A signal light wraps round each corner of a robot's plastic base cover. This part holds the light together from inside.

- The cover's inner face turns the corner at a radius of 56 mm.
- A slot 18 mm high runs round the corner. It ends 51 mm past the corner's axis on one side and 57 mm past it on the other.
- A diffusing lens fills the slot, flush with the cover's inner face, and needs a seat.
- An LED tape lies behind the part and must shine through it.
- Two corners are the mirror image of the other two; one part should serve all.
- Nothing may show outside. The cover is wiped with disinfectant.
- 800 a year.

The light has to pass through its own support, so the part is clear acrylic. The lens already spreads the light, and an opal backer would only dim it.

It is a strip 2 mm thick, bent to the cover's inner radius of 56 mm. At 28 mm high it overlaps the slot by 5 mm above and below, and it runs 5 mm past each end. That rim is bonded to the cover, the lens to the middle of the front, and the tape to the back.

The legs are unequal, 56 and 62 mm. The strip is the same above and below its middle, so turned over it fits the corners of the other hand.

The flat strip is laser-cut and then bent hot over a form. That needs no mould, and there are no holes or clips to show or to crack. But cutting and bending leave stress in acrylic, and adhesive, or alcohol from a disinfectant that creeps in round the lens, can then craze it. So the bent strip is annealed on its form before it is bonded: two hours at about 75 °C, then slow cooling.

The model, in OpenSCAD:

```openscad
// Lens backer. Clear strip behind the shell, which carries the lens and its light.

$fn = 192;

HALF_W = 225;
HALF_L = 320;
CORNER_R = 60;
CORNER_X = HALF_W - CORNER_R;
CORNER_Y = HALF_L - CORNER_R;
SHELL_T = 4;
LAMP_X = 114;
LAMP_Y = 203;
BACKER_T = 2;
BACKER_H = 28;

LAMP_LEGS = [CORNER_X - LAMP_X, CORNER_Y - LAMP_Y];

// Points of a quarter arc about the origin, between two angles.
function arc(radius, from, to) =
    let (steps = $fn / 4)
    [for (i = [0:steps])
        let (angle = from + (to - from) * i / steps)
        radius * [cos(angle), sin(angle)]];

// A band round the front right corner, about the corner's own axis; it ends beyond the lens by so much.
module lamp_band(radius, thickness, beyond) {
    inner = radius - thickness;
    end_x = -LAMP_LEGS[0] - beyond;
    end_y = LAMP_LEGS[1] + beyond;
    polygon(concat(
        [[end_x, -radius]],
        arc(radius, -90, 0),
        [[radius, end_y], [inner, end_y]],
        arc(inner, 0, -90),
        [[end_x, -inner]]
    ));
}

linear_extrude(height = BACKER_H, center = true)
    lamp_band(CORNER_R - SHELL_T, BACKER_T, 5);
```
